A robot's head turns on a small rotary drive that stands on top of the chest frame. This part joins the drive to the frame.

- Datum: the frame's top plane, in the middle of its four threads; x sideways, y to the rear.
- Frame: two upright ribs 6 mm thick, with M3 threads 6 mm deep in their top edges at (±49, ±26) mm.
- Drive: vertical axis at (0, 4) mm. Its foot has a centring spigot of 34.46 mm, 1.5 mm long, and four M2 threads on a 40.5 mm circle, at 45° to x and y.
- The drive's leads come out inside the hollow spigot, downward, up to 13 mm from its axis.
- When the head nods hard, up to 12 N m tilts the drive forward or back.
- Leads run close underneath; nothing sharp may stand out there.
- Indoor use, 150 a year.

The drive has to stand square and centred, so this is a plate of aluminium 6061-T6, 106 × 62 × 5 mm, milled with bore and bolt circle in the same set-up.

The 34.5 mm bore centres the spigot with 0.04 mm of play and leaves the way down open for the leads. Its mouth has a 0.3 mm chamfer so that the drive starts easily.

The M2 screws come from below. Their heads lie in 3 mm counterbores, 1 mm under the surface, so the leads cannot chafe on them, and 2 mm of plate stays under each head. The leads also pass the edges of the bore and the counterbores, which would cut into them if left sharp, so all edges on the underside have a 0.2 mm chamfer. It is no larger because the wall between bore and counterbore is only 0.9 mm thick; 0.5 mm of it stays at the surface.

Four M3 screws hold the plate on the ribs. The tilting moment is shared by two of them across 52 mm: 12 / 0.052 / 2 = 115 N each, a small load for M3. At the sides the plate reaches 4 mm past the screw centres, just beyond the ribs' outer faces.

The model, in CadQuery:

```python
"""Neck deck. The brief's datum lies at (0, 10, 289) here; the axes point the same way."""

import cadquery as cq

SHOULDER_Y = 10
NECK_Y = 14
NECK_Z = 338
LEAD_IN = 0.3

# the wrist drive's foot
Z_FOOT = -44  # from the drive's output face
SPIGOT = 34.5
FOOT_CIRCLE = 40.5
FOOT_HOLE, FOOT_HEAD = 2.4, 4.2  # M2
FOOT_GRIP = 2

RIB_X = 46
RIB_T = 6
NECK_DECK_T = 5
EDGE_BREAK = 0.2  # of all edges on the underside, where the leads run
NECK_DECK = NECK_Z + Z_FOOT - NECK_DECK_T
DECK_HOLE = 3.4  # M3

deck = (
    cq.Workplane("XY", origin=(0, SHOULDER_Y, NECK_DECK))
    .rect(2 * (RIB_X + RIB_T + 1), 62)
    .extrude(NECK_DECK_T)
    .edges("|Z")
    .fillet(5)
)

# Spigot bore with its lead-in
deck = deck.faces(">Z").workplane(origin=(0, NECK_Y, 0)).hole(SPIGOT)
deck = deck.faces(">Z").edges(cq.selectors.RadiusNthSelector(-1)).chamfer(LEAD_IN)

# Bolt circle, counterbored from the underside
deck = (
    deck.faces("<Z")
    .workplane(origin=(0, NECK_Y, 0))
    .polarArray(FOOT_CIRCLE / 2, 45, 360, 4)
    .cboreHole(FOOT_HOLE, FOOT_HEAD, NECK_DECK_T - FOOT_GRIP)
)

# Deck screws
deck = (
    deck.faces(">Z")
    .workplane(origin=(0, SHOULDER_Y, 0))
    .rarray(2 * (RIB_X + RIB_T / 2), 2 * 26, 2, 2)
    .hole(DECK_HOLE)
)

deck = deck.faces("<Z").edges().chamfer(EDGE_BREAK)

result = deck
```
